Intermediate plate of the slide that carries a microscope and lamp head. Datum: plate centre; front is -y.

- Below: two crossed-roller rail pairs along x on lines y = ±128, outer edges at y = ±137, M4 threads at x = -50, 0, 50 and y = ±123.25.
- Above: two rail pairs, 250 mm long, along y on lines x = ±86. The outer, fixed rails reach x = ±95 and take M3 screws at x = ±90.75, y = -100, 0, 100.
- Travel: 16 mm toward +x, starting where a fixed 6 mm pin stands at (0, -45).
- It holds a 6 mm stop pin at (-25, 35) for the plate above.
- Load: 300 N head, its centre up to 190 mm in front of the plate's centre, plus an operator's 100 N acting 480 mm in front.
- A steady sag of 0.15 mm is allowed, since the microscope is refocused.
- Keep it light: it swings with the head.
- 120 yearly.

Weight counts and a steady sag does not, so the plate is 6061, milled and painted. It measures 196 x 290 x 10 mm, just past the outer edges of the rails at 95 and 137 mm.

Treated as a beam over the 256 mm between the lower rails, the head and the leaning operator give about 19 N m at the stop slot. The net section there is 174 x 10 mm, or 2,900 mm³, so the stress is about 7 MPa. The sag under 400 N is 5 × 400 × 256³ / (384 × 69,000 × 16,333) = 0.08 mm, without counting the steel rails' help.

The slot is 22 x 8 mm. With the 6 mm pin at its right-hand end at the start, it allows 16 mm of travel. The lower rail screws sit in 4.5 mm counterbores, and the stop pin is a press fit.

The part in FreeCAD (millimetres):

```python
"""Scan X plate. The origin lies on its underside, 65 mm in front of the plate's centre."""

import FreeCAD as App
import Part
from FreeCAD import Vector


def pm(half, middle=0):
    return middle - half, middle + half


def row(first, pitch, count):
    return [first + k * pitch for k in range(count)]


def grid(us, vs):
    return [(u, v) for u in us for v in vs]


def around(centres, pattern):
    return [(a + u, b + v) for a, b in centres for u, v in pattern]


def swapped(pattern):
    return [(v, u) for u, v in pattern]


CLEARANCE = {2: 2.4, 2.5: 2.9, 3: 3.4, 4: 4.5, 5: 5.5, 6: 6.6, 8: 9}
COUNTERBORE = {3: 6.5, 4: 8, 5: 10, 6: 11, 8: 15}
PRESS = 0.02
WAY_OFFSET = 4.75
SHORT_WAY = 125
LONG_WAY = 250
PLATE_T = 10
SCAN = 8
SCAN_MID, SCAN_D, SCAN_W, SCAN_X_WAYS, SCAN_Y_WAYS = (0, 65), 290, 196, 128, 86
SCAN_X_STOP = (0, 20)
SCAN_Y_STOP = (-25, 100)


def slot(centre, length, width, height):
    """A slot along x, standing on z = 0; the length is overall."""
    r = width / 2
    x0, x1 = pm(length / 2 - r, centre[0])
    y0, y1 = pm(r, centre[1])
    y = centre[1]
    edges = [
        Part.LineSegment(Vector(x0, y0, 0), Vector(x1, y0, 0)).toShape(),
        Part.Arc(Vector(x1, y0, 0), Vector(x1 + r, y, 0), Vector(x1, y1, 0)).toShape(),
        Part.LineSegment(Vector(x1, y1, 0), Vector(x0, y1, 0)).toShape(),
        Part.Arc(Vector(x0, y1, 0), Vector(x0 - r, y, 0), Vector(x0, y0, 0)).toShape(),
    ]
    return Part.Face(Part.Wire(edges)).extrude(Vector(0, 0, height))


def drill(shape, d, depth, points):
    """Holes down from the top of the plate."""
    return shape.cut([Part.makeCylinder(d / 2, depth, Vector(x, y, PLATE_T - depth)) for x, y in points])


def bolt_holes(shape, m, depth, points, counterbore=0):
    shape = drill(shape, CLEARANCE[m], depth, points)
    if counterbore:
        shape = drill(shape, COUNTERBORE[m], counterbore, points)
    return shape


def way_holes(length, spread, moving, along="x", about=(0, 0)):
    """The screws of a pair of crossed-roller ways; the fixed rails lie outside."""
    pattern = grid(row(-0.4 * length, 0.4 * length, 3), pm(spread + (-WAY_OFFSET if moving else WAY_OFFSET)))
    return around([about], pattern if along == "x" else swapped(pattern))


def make_scan_x_plate():
    corner = Vector(SCAN_MID[0] - SCAN_W / 2, SCAN_MID[1] - SCAN_D / 2, 0)
    p = Part.makeBox(SCAN_W, SCAN_D, PLATE_T, corner)
    p = p.makeFillet(6, [e for e in p.Edges if e.BoundBox.ZLength > PLATE_T / 2])
    p = bolt_holes(p, 4, PLATE_T, way_holes(SHORT_WAY, SCAN_X_WAYS, True, "x", SCAN_MID), counterbore=4.5)
    p = drill(p, 3, PLATE_T, way_holes(LONG_WAY, SCAN_Y_WAYS, False, "y", SCAN_MID))
    p = p.cut(slot((SCAN_X_STOP[0] - SCAN, SCAN_X_STOP[1]), 2 * SCAN + 6, 8, PLATE_T))
    p = drill(p, 6 - PRESS, PLATE_T, [SCAN_Y_STOP])
    return p.removeSplitter()


result = make_scan_x_plate()
Part.show(result)
```
